The upper nose of a survey aircraft's pod lifts off, to reach batteries and payload. Design its outer cover; a frame that stiffens its edge is made separately. Datum: the nose tip on the seam, x aft along the seam, z square to it.

- The seam is straight in side view for 609 mm. It then climbs at 43° to the pod's top, 110 mm above.
- Pod half widths at the seam: 47 mm at x 33, 96 at 134, 114 at 214, 125 at 315, 129 at 436, 127 at 587. The cover must run on smoothly from there.
- Cables inside reach 85 mm above the seam between x 390 and 500.
- On each side a latch pulls with 90 N on a catch held by two M2.5 screws, 8.5 mm apart, at x 566 and z 13.
- Gap to the pod 0.6 mm. The pod's edge is rounded to 4 mm where the seam turns upward. Dry weather, up to 40 °C, 90 km/h.
- 100 a year.

The shape curves both ways and a hundred are needed, so sheet ABS drawn on one form fits better than anything bent or built up. The wall is 1.2 mm. That is enough for a cover whose edge gets its own frame. It is the wall after drawing: at x 436, 258 mm of sheet stretches to about 440 mm of skin, 1.7 times as much, so the sheet must start at about 2 mm.

Forming needs a shape that only narrows upward. The seam lies above the pod's widest line, and the sides lean in by a few per cent, so the shell lifts off its form without a split.

The crown rises well over the cables' 85 mm and runs on into the pod's top without a step. After forming, the edge is trimmed along the straight seam and up the raked rear, 0.3 mm inside the nominal line; the pod gives the other half of the gap. Where the seam turns upward, a sharp corner would leave a gap of only 0.34 mm to the pod's 4 mm radius. The cover's corner is therefore rounded to 3.4 mm about the same centre, which keeps the 0.6 mm. Four 2.7 mm holes take the catches' screws.

The model, in CadQuery:

```python
"""Hatch. Stands on its seam, with the nose tip at the origin. x runs forward here, so the brief's x is -x."""

import math
import cadquery as cq

SEAM = 0.6  # gap round the hatch
POD = [(-400, 118, 532, 268, 358, 11, 5.5), (-300, 121, 532, 262, 358, 11, 5.5), (-150, 123, 532, 257, 358, 11, 5.5), (-60, 124, 532, 254, 358, 11, 5.5),
       (0, 125, 526, 252, 358, 6.5, 5.3), (60, 127, 521, 250, 358, 3.8, 5), (150, 128, 520, 247, 358, 2.9, 4.8), (300, 129, 520, 244, 354, 2.8, 4.4),
       (420, 125, 518, 240, 348, 2.7, 3.9), (520, 114, 505, 238, 341, 2.55, 3.4), (600, 96, 478, 242, 336, 2.4, 2.9), (660, 73, 441, 255, 332, 2.25, 2.5),
       (700, 47, 399, 275, 330, 2.1, 2.2), (722, 26, 366, 296, 329, 2, 2), (733, 0, 328, 328, 328, 2, 2)]
REAR, NOSE = POD[0][0], POD[-1][0]
HATCH_WALL = 1.2
POD_DRAFT = 0.03  # sides, top and belly lean in from their middles
HATCH_NOSE_Z = 330
HATCH_SLOPE = 6.6
HATCH_L = 609
HATCH_RAKE = 50
CORNER_R = 4  # of the pod's edge, where the seam turns upward
LATCH_X = 172
CATCH_SCREWS = (8, 8.5)


def solve(function, low, high):
    """Where a function passes zero between two values."""
    for _ in range(40):
        middle = (low + high) / 2
        low, high = (middle, high) if (function(middle) > 0) == (function(low) > 0) else (low, middle)
    return low


def smooth(knots, values, u):
    """A curve through the values that never overshoots them."""
    rates = [(b - a) / (v - t) for a, b, t, v in zip(values, values[1:], knots, knots[1:])]
    slopes = [rates[0], *(2 * p * q / (p + q) if p * q > 0 else 0 for p, q in zip(rates, rates[1:])), rates[-1]]
    k = min(max(sum(knot <= u for knot in knots) - 1, 0), len(rates) - 1)
    h = knots[k + 1] - knots[k]
    t = (u - knots[k]) / h
    return (1 + 2 * t) * (1 - t) ** 2 * values[k] + t * (1 - t) ** 2 * h * slopes[k] + t * t * (3 - 2 * t) * values[k + 1] + t * t * (t - 1) * h * slopes[k + 1]


def squarish(turn, fullness):
    c, s = math.cos(turn), math.sin(turn)
    r = (abs(c) ** fullness + abs(s) ** fullness) ** (-1 / fullness)
    return r * c, r * s


HATCH_AT = cq.Location((NOSE, 0, HATCH_NOSE_Z), (0, 1, 0), HATCH_SLOPE)


def pod_row(x):
    knots = [-math.sqrt(NOSE - row[0]) for row in POD]
    return [smooth(knots, [row[i] for row in POD], -math.sqrt(NOSE - x)) for i in range(1, 7)]


def pod_point(x, turn, inset=0.0):
    """turn: 0 on the left side's widest line, a quarter turn on top."""
    if inset:
        along = pod_point(x + 0.01, turn) - pod_point(x - 0.01, turn)
        around = pod_point(x, turn + 0.001) - pod_point(x, turn - 0.001)
        return pod_point(x, turn) + along.cross(around).normalized() * inset
    half, top, bottom, mid, above, below = pod_row(x)
    high, fullness = (top - mid, above) if math.sin(turn) > 0 else (mid - bottom, below)
    u, v = squarish(turn, fullness)
    return cq.Vector(x, half * u * (1 - POD_DRAFT * (math.hypot(v, 0.1) - 0.1)), mid + high * v * (1 - POD_DRAFT * (math.hypot(u, 0.1) - 0.1)))


def on_pod(x, z):
    """On the left side's skin: z outward, x upward."""
    turn = solve(lambda t: pod_point(x, t).z - z, -1.2, 1.2)
    outward = pod_point(x, turn) - pod_point(x, turn, 1)
    return cq.Plane(pod_point(x, turn), outward.cross(cq.Vector(0, 0, 1)).cross(outward), outward)


def pod_body(inset=0.0):
    """From a little behind the pod's rear end to the nose; the sections crowd toward the tip."""
    wires, count, rear = [], 56, REAR - 12
    for k in range(count):
        root = 0.3 + (math.sqrt(NOSE - rear) - 0.3) * (1 - k / (count - 1))
        ring = [pod_point(NOSE - root * root, (j / 48 - 0.125) * math.tau, inset) for j in range(48)]
        if k in (0, count - 1):
            x = ring[0].x if k else rear - inset
            ring = [cq.Vector(x, q.y, q.z) for q in ring]
        edge = cq.Edge.makeSpline(ring, periodic=True, parameters=list(range(len(ring) + 1)))
        wires.append(cq.Wire.assembleEdges([edge]))
    return cq.Workplane(obj=cq.Solid.makeLoft(wires))


def hatch_edge(gap):
    """The hatch's seam seen from the side, as x and z: before the nose, at its corner and over the top."""
    turn = math.radians(HATCH_RAKE - HATCH_SLOPE)
    corner = cq.Vector(-HATCH_L + gap * math.tan(turn / 2), 0, gap)
    top = corner + cq.Vector(-math.cos(turn), 0, math.sin(turn)) * 190
    places = [(HATCH_AT * cq.Location(v)).toTuple()[0] for v in (cq.Vector(30, 0, gap), corner, top)]
    return [(x, z) for x, _, z in places]


def hatch_profile():
    """Its corner is rounded about the same centre as the pod's, so that the gap stays even."""
    front, corner, top = hatch_edge(SEAM / 2)
    return (
        cq.Workplane("XZ")
        .workplane(offset=-200)
        .polyline([top, corner, front, (front[0], top[1])])
        .close()
        .extrude(400)
        .edges(cq.selectors.NearestToPointSelector((corner[0], 0, corner[1])))
        .fillet(CORNER_R - SEAM)
    )


LATCH_Z = HATCH_NOSE_Z + (NOSE - LATCH_X) * math.tan(math.radians(HATCH_SLOPE)) + 5  # where the bail bears

catch_holes = (
    cq.Workplane(on_pod(LATCH_X, LATCH_Z + CATCH_SCREWS[0]))
    .workplane(offset=-5)
    .pushPoints([(0, j * CATCH_SCREWS[1] / 2) for j in (1, -1)])
    .circle(2.7 / 2)
    .extrude(10)
    .mirror("XZ", (0, 0, 0), union=True)
)

hatch = pod_body().cut(pod_body(HATCH_WALL)).intersect(hatch_profile()).cut(catch_holes)

result = cq.Workplane(obj=hatch.val().moved(HATCH_AT.inverse))
```
